Design the piece that holds a floor saw's 8 kg battery down. The battery is 166 mm long, 175 mm wide and 125 mm high, and stands in a 2 mm tray on a steel deck that can be drilled. The tray is 231 mm long; its lips hold the battery sideways, but its ends are open. Both terminals lie in a recess that starts 56 mm to one side of the battery's long centre line. A 6 mm foam strip goes on top of the battery. The saw tilts up to 13.5° nose down, which pushes the battery lengthwise with about 18 N, and it jolts over rough ground inside a damp housing. Yearly need: 150.

One bent strip can do both jobs, holding the battery down and closing the tray's open ends. It is 2 mm S235, 30 mm wide, laser-cut, folded four times and zinc plated.

The inside length is 167 mm, which leaves 0.5 mm at each end. The inside height is 129 mm, so the 6 mm foam is squeezed to 4 mm and takes up the battery's height tolerance.

If one leg takes the whole push at mid-height, 18 N × 63 mm / 20 mm³ gives 57 MPa at its foot. The strip runs along the centre line and stays about 40 mm from the terminal recess. The feet turn outward and end flush with the tray, each with a 9 mm hole for an M8 bolt through tray and deck.

The part in FreeCAD (millimetres):

```python
"""Battery strap."""

import FreeCAD as App
import Part
from FreeCAD import Vector

SIDES = (-1, 1)
THIN = 2
CLEAR = {6: 6.6, 8: 9, 10: 11, 12: 13.5, 14: 15.5}
BATTERY_AT = (-155, -45)
BATTERY = (166, 175, 125)
FOAM_ROOM = 4
STRAP_BOLTS = [(BATTERY_AT[0] + s * (BATTERY[0] / 2 + 19), BATTERY_AT[1]) for s in SIDES]

x, z = BATTERY[0] / 2 + 0.5, BATTERY[2] + FOAM_ROOM

# The section of bent sheet, with sharp corners
section = [
    (-x - 32, 0), (-x, 0), (-x, z), (x, z), (x, 0), (x + 32, 0),
    (x + 32, THIN), (x + THIN, THIN), (x + THIN, z + THIN),
    (-x - THIN, z + THIN), (-x - THIN, THIN), (-x - 32, THIN),
]
outline = Part.makePolygon([Vector(px, -30 / 2, pz) for px, pz in section + section[:1]])
strap = Part.Face(outline).extrude(Vector(0, 30, 0))


def bend_edges(shape):
    """The edges along Y, without those at the ends of the strap."""
    return [
        e for e in shape.Edges
        if abs(e.CenterOfMass.y) < 1 and abs(e.CenterOfMass.x) < x + THIN + 1
    ]


# Bends: inside radius, then outside radius
bends = [e for e in bend_edges(strap) if THIN / 2 < e.CenterOfMass.z < z + THIN / 2]
strap = strap.makeFillet(THIN, bends)
bends = [e for e in bend_edges(strap) if not THIN / 2 < e.CenterOfMass.z < z + THIN / 2]
strap = strap.makeFillet(2 * THIN, bends)

bolt_holes = [
    Part.makeCylinder(CLEAR[8] / 2, THIN, Vector(bolt_x - BATTERY_AT[0], 0, 0))
    for bolt_x, _ in STRAP_BOLTS
]

result = strap.cut(bolt_holes)
Part.show(result)
```
